The screen of a serving robot sits in a head that bridges two legs. Design its front shell. Datum: the middle of the seam between head and legs, with u up the leaning face and depth back from the face.

- A tinted visor, 428 x 116 mm and 2 mm thick, from u 40.5 to 156.5, lies flush in the face. A touch panel, 165 x 100 x 9 mm, is bonded behind it, centred at u 100.
- A metal crossbar, front face at depth 14, holds the shell with 3.5 mm thread-forming screws from behind at (±180, 62) and (±102, 128). It is 3 mm thick, and 8 mm holes in it at (±135, 62) let bosses of the shell pass.
- The rear shell meets it at depth 47.5 and is screwed to it from behind at (±178, 118) and (±135, 62), at depth 20.
- The legs are 430 mm apart inside and 487 mm outside at the seam.
- A camera window, 42 x 32 mm, sits on top, half in each shell.
- Guests look at it closely. 2,000 a year.

This is the face of the product and has a bevelled, crowned shape, so it is moulded in ABS with 2.5 mm walls.

Behind the visor the face is 4.4 mm thick. The visor's recess takes 2 mm of that and leaves 2.4 mm behind it, close to the other walls. Round the visor, where the face is over 30 mm high at each lower corner, 4.4 mm would be three quarters more than the 2.5 mm walls it joins, and likely to sink in plain view. So the back of the face is hollowed there to leave 2.5 mm, up to a wall of 2.5 to 3 mm round the recess. The recess is 0.25 mm larger than the visor all round at its floor. The panel passes through an opening of 167 x 102 mm, so it hangs only on the visor and is not pinched by the shell.

Eight bosses grow from the back of the face: four end at depth 14 on the crossbar, four at depth 20 for the rear shell. All of them stand behind the visor, so any sink marks they cause are hidden, and no screw shows from the front.

The underside is arched between the legs and ends in rising mitred seams on top of them. The shell opens towards its parting line at depth 47.5, and all walls have draft that way.

The model, in CadQuery:

```python
"""Head front. x runs across, y is u, and z points forward out of the face, so depth is -z."""

import math
import cadquery as cq

ARCH_WALL = 2.5  # shells of the head and the legs
DRAFT = math.tan(math.radians(1))
PILOT, BOSS = 2.7, 7  # hole and boss for a 3.5 thread-forming screw
SIDES = (-1, 1)  # left and right, as seen from the front
INNER = 215  # half of the room between the legs
ARCH_D, BEVEL_D = 95, 10
MID = ARCH_D / 2
CREASE_X, BULGE_X = (233, 234), (250, 243.5)  # half widths over the legs, each at their lower end and at the head
MITRE = math.tan(math.radians(13))  # the seam under the head rises outward
HEAD_ROWS = [  # edge of the flat face, crease, parting line
    ((0, 163), (0, 172), (0, 189)),
    ((78, 161), (79, 170), (78, 187)),
    ((140, 156), (143, 165), (142, 179)),
    ((183, 146), (190, 154), (192, 163)),
    ((208, 125), (218, 130), (226, 135)),
    ((218, 92), (229, 94), (239, 96)),
    ((219, 50), (233, 50), (243, 50)),
    ((217, 10), (CREASE_X[1], 10), (BULGE_X[1], 10)),
    ((216, -30), (CREASE_X[1], -30), (BULGE_X[1], -30)),
]
OPENING = [(0, 30), (90, 29.5), (155, 28), (185, 23.5), (203, 13.5), (INNER - 1.5, 0)]  # underside of the head
VISOR = [(0, 156.5), (80, 154.5), (145, 149), (185, 139), (205, 121), (213, 92), (213, 70), (208, 54), (195, 45.5), (175, 42.5), (130, 41), (65, 40.5), (0, 40.5)]
VISOR_T, FACE_T = 2, 4.4
SCREEN_W, SCREEN_H, SCREEN_U = 165, 100, 100  # 7 inch panel
TOP_WINDOW = (42, 32, 8)  # long, wide, high
FACE_SCREWS = [(s * x, u) for s in SIDES for x, u in ((180, 62), (102, 128))]  # front shell to crossbar
HEAD_SCREWS = [(s * x, u) for s in SIDES for x, u in ((178, 118), (135, 62))]  # rear shell to front shell
WEB_D = 14
HEAD_BOSS = 20


def both_sides(half):
    """A row of points from the middle outward, with its mirror image before it."""
    return [cq.Vector(-p.x, p.y, p.z) for p in half[:0:-1]] + half


def directions(points):
    """The way the row runs at each of its points."""
    last = len(points) - 1
    return [(points[min(k + 1, last)] - points[max(k - 1, 0)]).normalized() for k in range(len(points))]


def curve(points):
    return cq.Edge.makeSpline(points, parameters=list(range(len(points))))


def closed(edge, *corners):
    """An open curve, closed by straight lines through the corners."""
    run = [edge.endPoint(), *(cq.Vector(*c) for c in corners), edge.startPoint()]
    return cq.Wire.assembleEdges([edge, *(cq.Edge.makeLine(a, b) for a, b in zip(run, run[1:]))])


def ring_through(half):
    """A closed smooth outline through points that run from the middle plane round the right side and back to it."""
    right = cq.Edge.makeSpline(half, tangents=[cq.Vector(1, 0, 0), cq.Vector(-1, 0, 0)])
    return cq.Wire.assembleEdges([right, right.mirror("YZ")])


def peg(at, d, length, draft=DRAFT):
    """A round boss or core pin that is d across at its tip and grows forward."""
    return cq.Solid.makeCone(d / 2, d / 2 + draft * length, length, cq.Vector(*at), cq.Vector(0, 0, 1))


def head_body(wall=0, face=0):
    """The front half of the head: a flat face, a bevel and a crown up to the parting line. With wall, the room in it."""
    def ring(depth):
        s = max(depth - BEVEL_D, 0) / (MID - BEVEL_D)
        points, slopes = [], []
        for row in HEAD_ROWS:
            edge, crease, parting = (cq.Vector(*p) for p in row)
            if depth < BEVEL_D:
                points.append(edge + (crease - edge) * (depth / BEVEL_D))
                slopes.append((crease - edge).Length / BEVEL_D)
            else:
                points.append(crease + (parting - crease) * (1.9 * s - 0.9 * s * s))
                slopes.append((parting - crease).Length * (1.9 - 1.8 * s) / (MID - BEVEL_D))
        points, slopes = both_sides(points), slopes[:0:-1] + slopes
        return closed(curve([
            p + cq.Vector(w.y, -w.x, 0) * (wall * math.hypot(1, g)) - cq.Vector(0, 0, depth)
            for p, w, g in zip(points, directions(points), slopes)
        ]))

    crease = BEVEL_D + 0.55 * wall
    crown = [ring(crease + (MID + bool(wall) - crease) * k / 3) for k in range(4)]
    bevel = cq.Solid.makeLoft([ring(face), crown[0]], True)
    return cq.Workplane(obj=bevel).union(cq.Workplane(obj=cq.Solid.makeLoft(crown)))


def under_head(wall=0):
    """The arch's opening and the mitred seams, with draft from the parting line."""
    def section(z):
        grow = wall + 1.2 * DRAFT * (z + MID)
        points = both_sides([cq.Vector(*p) for p in OPENING])
        vault = curve([p + cq.Vector(-w.y, w.x, 0) * grow + cq.Vector(0, 0, z) for p, w in zip(points, directions(points))])
        x, u, _ = vault.endPoint().toTuple()
        corners = [(x + 1, -60, z)] if wall else [(x + 60, u + 60 * MITRE, z), (x + 60, -60, z)]
        return closed(vault, *corners, *((-a, b, c) for a, b, c in corners[::-1]))

    return cq.Workplane(obj=cq.Solid.makeLoft([section(2), section(-MID - 2)], True))


def visor_outline(grow=0.0, z=0.0):
    middle, a, b = (VISOR[0][1] + VISOR[-1][1]) / 2, max(x for x, _ in VISOR), (VISOR[0][1] - VISOR[-1][1]) / 2
    return ring_through([cq.Vector(x * (1 + grow / a), middle + (u - middle) * (1 + grow / b), z) for x, u in VISOR[::-1]])


def top_opening():
    """Room for the level top window, half in each head shell."""
    return (
        cq.Workplane("XZ", origin=(0, HEAD_ROWS[0][1][1], -MID))
        .ellipse(TOP_WINDOW[0] / 2 + 0.5, TOP_WINDOW[1] / 2 + 0.8)
        .extrude(-30)
    )


tips = [(x, u, -WEB_D) for x, u in FACE_SCREWS] + [(x, u, -HEAD_BOSS) for x, u in HEAD_SCREWS]
bosses = cq.Compound.makeCompound([peg(tip, BOSS - 0.5, -tip[2]) for tip in tips])
pilots = cq.Compound.makeCompound([peg(tip, PILOT + 0.1, -tip[2] - FACE_T, -0.55 * DRAFT) for tip in tips])

# Only here does the face keep its full thickness: behind the visor, and in a wall round its recess
backing = cq.Solid.makeLoft([visor_outline(ARCH_WALL + 0.25, -FACE_T), visor_outline(ARCH_WALL + 0.35, 1)], True)
room = head_body(ARCH_WALL, ARCH_WALL).cut(under_head(ARCH_WALL)).cut(cq.Workplane(obj=backing)).cut(cq.Workplane(obj=bosses))

recess = cq.Solid.makeLoft([visor_outline(0.25, -VISOR_T), visor_outline(0.4, 1)])

# the screen stands in this opening, behind the visor
screen_opening = (
    cq.Workplane("XY", origin=(0, SCREEN_U, 0))
    .placeSketch(cq.Sketch().rect(SCREEN_W + 2, SCREEN_H + 2).vertices().fillet(2))
    .extrude(-FACE_T - 1, taper=2)
)

result = (
    head_body()
    .cut(under_head())
    .cut(room)
    .cut(cq.Workplane(obj=pilots))
    .cut(cq.Workplane(obj=recess))
    .cut(screen_opening)
    .cut(top_opening())
)
```
